The right wing of a drone ends in a piece that closes the panel, hinders air from spilling round the tip, and holds a speed probe in clean air. Datum: the panel's leading edge at its end face; y aft, z above the chord plane.

- Panel: chord 265 mm, given section, open end with 1 mm skins. The last rib lies 15 mm inside. Aft, the opening ends at the rear spar, whose front face stands at y = 172.
- Probe: a 7 mm tube, 235 mm long, on a stem of 5 mm diameter and 40 mm length. Its axis points straight ahead, 12 mm outboard at z = 16, and the stem begins at y = −58.
- Its lead comes out of the panel near y = 55, z = 10.
- Air loads of a few newtons; knocks in handling; sun and rain.
- 12 a year, right-hand only.

A hollow plug, a raked plate and a long probe bore in one light piece suggest printing. Sintered PA12 needs no tool for 12 a year, is tough enough for knocks, and takes paint.

A spigot reaches 12 mm into the panel, 3 mm short of the rib. It follows the skins with 0.3 mm for glue, and its 2.2 mm wall keeps it light. Outside, the section continues the wing's.

A triangular plate rises to 101 mm above the chord plane and hinders the flow round the tip. It is about 14 mm thick at its foot and 5 mm at the top. Around the probe the foot swells into an 18 mm round body that narrows to 8 mm at the nose. Its 5.2 mm bore takes the 5 mm stem and runs on aft, where a 10 mm cross hole brings in the lead.

CAD program (CadQuery, mm):

```python
"""Right wing tip."""

import math
import cadquery as cq

GLUE = 0.15
TIP_FOIL = (265, 10, 0.1)
SKIN = 1
PLATE_NOSE = -72
PLATE_TOP = 101
PLATE_X = 12
PROBE_Z = 16
SURFACE_TAIL = 78
COVE, COVE_HALF = 6, 11.4  # where the fixed skin ends ahead of the hinge, and its half thickness there


def foil_height(section, along, side):
    """Height of an aerofoil's upper (1) or lower (-1) face over its chord. All sections are alike at the cove."""
    chord, camber, swell = section
    cove = chord - SURFACE_TAIL - COVE

    def naca(u):
        return 0.2969 * math.sqrt(u) - 0.123 * u - 0.3516 * u**2 + 0.2843 * u**3 - 0.1015 * u**4

    rest = max(1 - along / cove, 0)
    half = COVE_HALF * naca(along / chord) / naca(cove / chord) * (1 + swell * rest)
    return side * half + camber * 6.75 * along / cove * rest**2


def foil_line(section, side, inset, end):
    """Points of that face from the leading edge to end, set in by inset."""
    points = [(inset, 0)]
    for k in range(1, 19):
        along = end * (k / 18) ** 2
        slope = (foil_height(section, along + 0.01, side) - foil_height(section, along - 0.01, side)) / 0.02
        step = side * inset / math.hypot(1, slope)
        points.append((along + step * slope, foil_height(section, along, side) - step))
    return points


def loop(workplane, points):
    """A closed wire: smooth through the points, straight from the last to the first."""
    return workplane.spline(points, parameters=list(range(len(points)))).close()


def foil_wire(section, x, inset, end):
    """The whole section across the span at x, its nose at y = 0."""
    points = foil_line(section, 1, inset, end)[::-1] + foil_line(section, -1, inset, end)[1:]
    return loop(cq.Workplane("YZ", origin=(x, 0, 0)), points)


def wing_tip():
    """Closes the panel and carries the triangular end plate and the air data probe; about the tip's leading edge."""
    chord, tail = TIP_FOIL[0], TIP_FOIL[0] - 4
    plate = [(4, 10, 7), (PROBE_Z, PLATE_NOSE + 34, 6.5), (PROBE_Z + 10, PLATE_NOSE + 46, 6), (PLATE_TOP, tail - 48, 2.5)]  # height, leading edge, half thickness

    ribs = [foil_wire(TIP_FOIL, x, inset, chord - 12 * inset).val() for x, inset in ((GLUE, 0), (PLATE_X, 0.5))]
    tip = cq.Workplane(obj=cq.Solid.makeLoft(ribs, True))

    # spigot
    tip = tip.union(foil_wire(TIP_FOIL, -12, SKIN + 0.3, 150).extrude(13))
    tip = tip.cut(foil_wire(TIP_FOIL, -12, SKIN + 2.5, 147).extrude(16))

    sections = []
    for z, lead, half in plate:
        points = []
        for k in range(-8, 9):
            side, u = (1 if k > 0 else -1), (k / 8) ** 2
            points.append((PLATE_X + 1.3 * half * side * math.sqrt(u) * (1 - u) * 2 + 0.6 * side * u, lead + (tail - lead) * u))
        sections.append(loop(cq.Workplane("XY", origin=(0, 0, z)), points).val())
    tip = tip.union(cq.Workplane(obj=cq.Solid.makeLoft(sections, True)))

    probe = (
        cq.Workplane("YZ", origin=(PLATE_X, 0, PROBE_Z))
        .polyline([(PLATE_NOSE + 14, 0), (90, 0), (30, 9), (-15, 9), (PLATE_NOSE + 14, 4)])
        .close()
        .revolve(360, (0, 0), (1, 0))
    )
    bore = cq.Workplane("XZ", origin=(PLATE_X, PLATE_NOSE, PROBE_Z)).circle(2.6).extrude(-130)
    outlet = cq.Workplane("YZ", origin=(PLATE_X + 2, 55, PROBE_Z - 3)).circle(5).extrude(-20)
    return tip.union(probe).cut(bore).cut(outlet)


result = wing_tip().mirror("YZ")
```
